In the stator of a 230 V servo motor this part keeps the wires of one slot away from the iron, with 2 mm of surface path at least, at winding temperatures up to the 130 °C at which the drive cuts out. The slot runs through a 75 mm stack; it is 3.75 mm wide at 21 mm from the motor's axis, opens outward with 20 degrees between its flanks, and ends in a round bottom of 2.78 mm radius about a point 26.4 mm out. A separate wedge closes the side toward the 2 mm mouth, with legs that reach outward to 24.5 mm, and with 18 slots a motor the yearly need is 54,000.

Every tenth of a millimetre of insulation is taken from the copper, so I use a 0.25 mm laminate of polyester film and aramid paper, entered as PET, cut to size and bent hot over a form of the slot. Bent cold it would spring open and catch the wires as they go in.

The liner is a U that follows flanks and round bottom and is open toward the mouth. Its edges run right up to the tooth tips at 21 mm. The wedge's legs then lap inside it for about 3.5 mm, and that lap is the path from wire to iron at the mouth.

It is 79 mm long and so stands 2 mm out of the stack at each end, which keeps the wires off the sharp edge of the last sheet where they turn. The varnish that fills the winding holds it.

CAD program (CadQuery, mm):

```python
"""Slot liner."""

from math import cos, radians, sin, tan
import cadquery as cq

SHEET = 0.5
SHEETS = 150
STACK = SHEET * SHEETS
SLOTS = 18
SLOT_PITCH = 360 / SLOTS
TOOTH_W = 3.6
SLOT_TOP = 21
SLOT_CENTRE = 26.4
SLOT_R = SLOT_CENTRE * sin(radians(SLOT_PITCH / 2)) - TOOTH_W / 2
FILM_T, LINER_OVER, VARNISH = 0.25, 2, 0.02
LINER_TOP = SLOT_TOP + VARNISH


def polar(r, angle):
    return r * cos(radians(angle)), r * sin(radians(angle))


def level(z):
    return cq.Workplane("XY", origin=(0, 0, z))


def slope(angle):
    return tan(radians(angle))


def pear_section(z, top, centre, radius, way=1):
    """Flat at x = top, with flanks that open by a slot pitch and run into a round end about x = centre; way -1 rounds the narrow end instead."""
    x, y = polar(radius, 90 + SLOT_PITCH / 2)
    half = y - (centre + x - top) * slope(SLOT_PITCH / 2)
    return (
        level(z)
        .moveTo(centre + x, y)
        .lineTo(top, half)
        .lineTo(top, -half)
        .lineTo(centre + x, -y)
        .threePointArc((centre + way * radius, 0), (centre + x, y))
        .close()
    )


def slot_section(z, top, inset):
    return pear_section(z, top, SLOT_CENTRE, SLOT_R - inset)


LINER_L = STACK + 2 * LINER_OVER

liner = (
    slot_section(0, LINER_TOP, VARNISH)
    .extrude(LINER_L)
    .cut(slot_section(0, LINER_TOP - 1, VARNISH + FILM_T).extrude(LINER_L))
)

result = liner
```
